When a carriage is off its rail, its two upper rows of 3.175 mm balls would drop out. This piece must stop them, yet let them be loaded after it and both end caps are in place. Heights are from the carriage's underside, widths from the rail's middle.

Ball centres: ±7.25, height 10.45. The far edge of each steel raceway is at ±7.70, height 8.85. The rail's top is at 10.7 and 10.6 wide, with flanks falling away at 45 degrees. The steel channel above it is 13.8 wide with its roof at 13.2, corners of 0.5 radius, and 39.4 long. Each end cap offers a notch 8.06 wide, 1.06 high and 2.7 deep, centred at height 12.3. In use the balls roll past in grease and load nothing here. We need 200,000 a year.

The opening for a ball has to be under 3.175 mm in service and over it while loading, so the piece must flex. I make it a flat acetal frame, injection moulded.

It is 12.6 mm wide and clears the rail by 0.2 mm. Its edges are hollowed to 3.35 mm diameter round the balls and end 2.80 mm from the raceway's far edge, which holds a ball in. A window 7 mm wide and 33.4 mm long leaves two slim sides. Sprung 0.6 mm inward, a side opens the gap to 3.28 mm and a ball passes.

An 8 x 1 mm tab at each end fits the cap's notch with 0.03 mm all round, so the frame stays central. Chamfers of 0.25 mm help the tabs in. The frame is 0.2 mm short of the steel at each end.

CAD program (OpenSCAD, mm):

```openscad
// Upper retainer. A frame whose hollow edges keep both upper rows in

$fn = 96;

RAIL_W = 15;
RAIL_TOP = 10.7;
RAIL_FOOT = -4.3;
WAIST_W = 10.2;
WAIST_LOW = 2.7;
MID = 7.4;  // middle of the rail's head and of the ball rows
FLANK = 8.6;  // the head's 45 degree flanks meet this far from the middle
RAIL_GAP = 0.2;
ROW_X = 7.25;  // the rail's grooves must lie here, in the middle of its flanks; the standard leaves them open
ROW_DZ = 3.05;
HOLLOW_D = 3.35;
LENGTH = 39.4;
ROOF_Z = 13.2;
FIT = 0.1;
LEAD_IN = 0.25;
PLAY = 0.2;  // from each end of the frame to the end of the steel
FRAME_W = 12.6;
FRAME_WINDOW = 7;
FRAME_WINDOW_R = 2;
FRAME_WINDOW_TAPER = 1;
FRAME_END = 3;
FRAME_TAB_W = 8;
FRAME_TAB_T = 1;
FRAME_TAB_Z = 12.3;
FRAME_TAB_L = 2;
SIDES = [1, -1];
ROWS = [for (side = SIDES, level = SIDES) [side * ROW_X, MID + level * ROW_DZ]];

low = MID + ROW_DZ;
top = ROOF_Z - FIT;
eps = 0.01;

// A whole outline from its right half, which rises.
function mirrored(half) =
    concat(half, [for (i = [len(half) - 1 : -1 : 0]) [-half[i][0], half[i][1]]]);

// The rail's section without its grooves, grown by gap.
module rail_outline(gap) {
    side = RAIL_W / 2 + gap;
    head = RAIL_TOP + gap;
    slant = gap * sqrt(2);
    flank = FLANK + slant;
    waist = WAIST_W / 2 + slant;
    polygon(mirrored([
        [side, RAIL_FOOT],
        [side, WAIST_LOW + waist - side],
        [waist, WAIST_LOW],
        [waist, MID - flank + waist],
        [side, MID - flank + side],
        [side, MID + flank - side],
        [flank + MID - head, head]
    ]));
}

module frame_section() {
    difference() {
        translate([-FRAME_W / 2, low])
            square([FRAME_W, top - low]);
        rail_outline(RAIL_GAP);
        for (row = ROWS)
            translate(row)
                circle(d = HOLLOW_D);
    }
}

// One bar through the frame forms both end tabs, chamfered round their tips.
module tabs() {
    length = LENGTH + 2 * FRAME_TAB_L;
    translate([0, 0, FRAME_TAB_Z])
        hull() {
            cube([FRAME_TAB_W, length - 2 * LEAD_IN, FRAME_TAB_T], center = true);
            cube([FRAME_TAB_W - 2 * LEAD_IN, length, FRAME_TAB_T - 2 * LEAD_IN], center = true);
        }
}

// The window narrows towards the top.
module window() {
    height = top - low + eps;
    x = FRAME_WINDOW / 2 - FRAME_WINDOW_R;
    y = LENGTH / 2 - FRAME_END - FRAME_WINDOW_R;
    hull()
        for (i = SIDES, j = SIDES)
            translate([i * x, j * y, low])
                cylinder(h = height, r1 = FRAME_WINDOW_R,
                         r2 = FRAME_WINDOW_R - height * tan(FRAME_WINDOW_TAPER));
}

difference() {
    union() {
        rotate([90, 0, 0])
            linear_extrude(height = LENGTH - 2 * PLAY, center = true)
                frame_section();
        tabs();
    }
    window();
}
```
